Design the frame that closes the edge of a motor housing on a crawler and carries its removable lid.

- Datum: the drive's axis, with x toward the beam and z up.
- Housing wall: 8 mm thick, outer radius 190 mm about the axis. It runs on in two straight sides to an end plate at x = 300, where they are 208 mm apart and centred on z = 35.
- Access: sixteen bolts on a 260 mm circle, with 24 mm hexagon heads, are tightened through the opening. The heads of the motor's rear screws also reach into it.
- The lid is thin sheet and comes off for service with a hand key.
- Loads: the lid's weight, thrown stones and a boot.
- Mud, and a pressure washer.
- 160 needed a year.

The rim has to give the thin wall a stiff edge, hold threads for the lid and leave the bolts within reach.

It is laser cut from 10 mm S355 and welded to the wall and the end plate. Its outline follows the housing exactly. The band is 36 mm wide round the axis and along the end plate, which leaves an opening of 154 mm radius. On the straight sides it widens toward the end plate, to 48 mm on the upper one and 60 mm on the lower. The bolt heads reach 130 + 14 = 144 mm from the axis, so they pass.

Four M8 threads hold the lid. Two lie on a 166 mm radius at 117 degrees either side of the x axis. The other two are at x = 280, 80 mm above and below the middle of the end plate. At 10 mm the plate is thick enough to be tapped directly, with no weld nuts. The holes are drilled and tapped in a jig after welding, so that distortion does not shift them against the lid.

The opening's corners have a 36 mm radius.

The part in build123d (millimetres):

```python
"""Guard rim, drawn flat about the drive's axis: x toward the beam, y up (the brief's z), and z along the axis."""

import math
from build123d import *

SPROCKET_DROP = 35  # under the beam's middle
BEAM_X = 320
END_PLATE_T = 20
GUARD_R = 190
GUARD_ROOT = 208
RIM_T = 10
RIM_W = 36
GUARD_SCREW_R, GUARD_SCREW_ANGLE, GUARD_SCREW_X, GUARD_SCREW_SPAN = 166, 117, 280, 160


def polar(radius, degrees):
    return radius * math.cos(math.radians(degrees)), radius * math.sin(math.radians(degrees))


END_PLATE_X = BEAM_X - END_PLATE_T
GUARD_SCREWS = [polar(GUARD_SCREW_R, s * GUARD_SCREW_ANGLE) for s in (1, -1)] + [(GUARD_SCREW_X, SPROCKET_DROP + s * GUARD_SCREW_SPAN / 2) for s in (1, -1)]


def headings(circles):
    """The direction, in degrees, in which a band leaves each circle for the next."""
    pairs = zip(circles, circles[1:] + circles[:1])
    return [math.degrees(math.atan2(b[1] - a[1], b[0] - a[0]) - math.asin(max(-1, min(1, (b[2] - a[2]) / math.dist(a[:2], b[:2]))))) for a, b in pairs]


def touch(circle, heading):
    dx, dy = polar(circle[2], heading - 90)
    return circle[0] + dx, circle[1] + dy


def band(circles):
    """The outline of a band laid anticlockwise round circles (x, y, radius); a negative radius is a hollow, 0 a corner."""
    ways = headings(circles)
    with BuildLine() as line:
        start = touch(circles[-1], ways[-1])
        for circle, before, after in zip(circles, ways[-1:] + ways, ways):
            if math.dist(start, touch(circle, before)) > 0.01:
                start = tuple(Line(start, touch(circle, before)) @ 1)[:2]
            if circle[2]:
                sweep_angle = (after - before) % 360 - 360 * (circle[2] < 0)
                ThreePointArc(start, touch(circle, before + sweep_angle / 2), touch(circle, after))
                start = touch(circle, after)
    return Wire(line.edges())


def guard_circles(inset=0):
    """The outline of the drive bracket, about the sprocket's axis."""
    return [(0, 0, GUARD_R - inset), *[(END_PLATE_X - inset, SPROCKET_DROP + s * (GUARD_ROOT / 2 - inset), 0) for s in (-1, 1)]]


def rounded_guard(inset, radius):
    corner = guard_circles(inset + radius)
    return [(0, 0, GUARD_R - inset), *[(x, y, radius) for x, y, _ in corner[1:]]]


with BuildPart() as rim:
    with BuildSketch():
        make_face(band(guard_circles()).edges())
        make_face(band(rounded_guard(RIM_W, RIM_W)).edges(), mode=Mode.SUBTRACT)
        with Locations(GUARD_SCREWS):
            Circle(8 / 2, mode=Mode.SUBTRACT)
    extrude(amount=RIM_T)

result = rim.part
```
